Staff look into a scrubbing robot's water tanks every day, and rinse them through a mouth of 110 × 160 mm in each tank's top. We need its cover, one design for both tanks, 4,000 a year. It is drawn down by two M6 hand knobs, 102 mm from the mouth's centre along the long axis, which runs across the robot. There it lands on bosses 3.5 mm high, and squeezes a soft gasket by 1.5 mm; the gasket's opening is 122 × 172 mm.

The cover must lift out through an opening in the robot's top. That opening is 256 mm wide at 24 mm ahead of the centre of the front tank's mouth, and narrows to 72 mm at 111 mm ahead. Behind the rear tank's mouth it narrows less, from 256 mm at 13 mm behind the centre to 132 mm at 110 mm. A hand may lean on the cover with 400 N. One tank is under suction.

Staff should see level and dirt without opening the tank, so the cover is clear polycarbonate, which also stands knocks. It is a flat plate, routed from sheet with its two 6.6 mm holes.

Only the two ends are held, while the gasket pushes up along the sides between them. Stiffness therefore sets the thickness: 10 mm. Half of that would bow eight times as much, and the gasket has only 1.5 mm of squeeze to make it up. Held at the bosses alone, 204 mm apart, it would sag 2.6 mm under a 400 N hand, with 9 MPa; the foam takes part of that.

At 142 × 236 mm it covers the gasket's opening by 10 mm at the sides, and reaches 16 mm past the knobs' centres. Square corners would catch in the narrowing opening above: 71 mm ahead it is only 78 mm wide to each side, and the corner would stand at 118 mm. A corner radius of 70 mm clears it, with the cover slid back a little.

The part in FreeCAD (millimetres):

```python
"""Tank hatch."""

import FreeCAD as App
import Part
from FreeCAD import Vector

SIDES = (-1, 1)
CLEARANCE = {3: 3.4, 4: 4.5, 5: 5.5, 6: 6.6, 8: 9}
HATCH, HATCH_KNOB_Y, HATCH_THICK = (142, 236, 70), 102, 10


def holes(places, d, depth):
    """Holes that run from each place against its z."""
    return [Part.makeCylinder(d / 2, depth, Vector(*place), Vector(0, 0, -1)) for place in places]


thick = HATCH_THICK
hole = CLEARANCE[6]

width, length, radius = HATCH
part = Part.makeBox(width, length, thick, Vector(-width / 2, -length / 2, 0))
corners = [e for e in part.Edges if e.BoundBox.ZLength > thick / 2]
part = part.makeFillet(radius, corners)
part = part.cut(holes([(0, s * HATCH_KNOB_Y, thick) for s in SIDES], hole, thick))

result = part
Part.show(result)
```
